People climbing into a simulator cabin step on a tread hidden in the sill, a 6 mm aluminium plate 780 mm long that falls 11.3° outward from a vertical aluminium wall and widens from 122 mm at one end to 167 mm at the other; three of these ribs, 80, 390 and 700 mm from the narrow end, hold it from below, so nine are needed a year. One rib may have to take a whole person, 1,000 N, at the tread's outer edge. From the tread's underside there are about 100 mm of room downward at the wall and 55 mm at 120 mm out, before a plastic cover that must not be touched.

The rib is a small cantilever, so it should be deep at the wall and shallow at the tip. I make it 90 mm deep at the wall and 15 mm at its tip, 120 mm out, which keeps clear of the plastic cover along its whole length.

Under the wide end the tread's edge is 159 mm out, so 1,000 N on a 90 × 6 mm section at the wall gives 159,000 / 8,100 mm³ = 20 MPa. That is low on purpose: the rib is welded there, and welding softens the aluminium. Nearer the tip the tread, welded on top, shares the bending.

The top edge falls 11.3° with the tread. Its length suits the narrow end, so one shape serves all three places, and the tread overhangs it by up to 40 mm. The material is aluminium 5052, so it welds to both neighbours, and 6 mm matches the tread. The shape has four straight edges and no holes, so the laser cuts it from offcuts of the same plate.

CAD program (FreeCAD, mm):

```python
"""Tread rib."""

import math
import FreeCAD as App
import Part
from FreeCAD import Vector


def sin(degrees):
    return math.sin(math.radians(degrees))


def cos(degrees):
    return math.cos(math.radians(degrees))


SIDE_T = 6
SILL_CORE = ([(260, 88, -30), (1440, 88, -30), (1440, 168, -30), (440, 168, -30), (560, 110, 120), (1415, 116, 162), (1415, 128, 170), (600, 138, 120)], 18)
TREAD_W = 122
TREAD_RIB_H = 90


def plate(outline, thickness):
    """A flat piece on z = 0. The outline is a list of corners."""
    points = [Vector(x, y, 0) for x, y in outline]
    face = Part.Face(Part.makePolygon(points + points[:1]))
    return face.extrude(Vector(0, 0, thickness))


SILL_FALL = math.degrees(math.atan2(SILL_CORE[0][2][1] - SILL_CORE[0][6][1], SILL_CORE[0][6][2] - SILL_CORE[0][2][2]))

tip = -TREAD_W * sin(SILL_FALL)

result = plate([(0, 0), (0, -TREAD_RIB_H), (TREAD_W * cos(SILL_FALL), tip - 15), (TREAD_W * cos(SILL_FALL), tip)], SIDE_T)
Part.show(result)
```
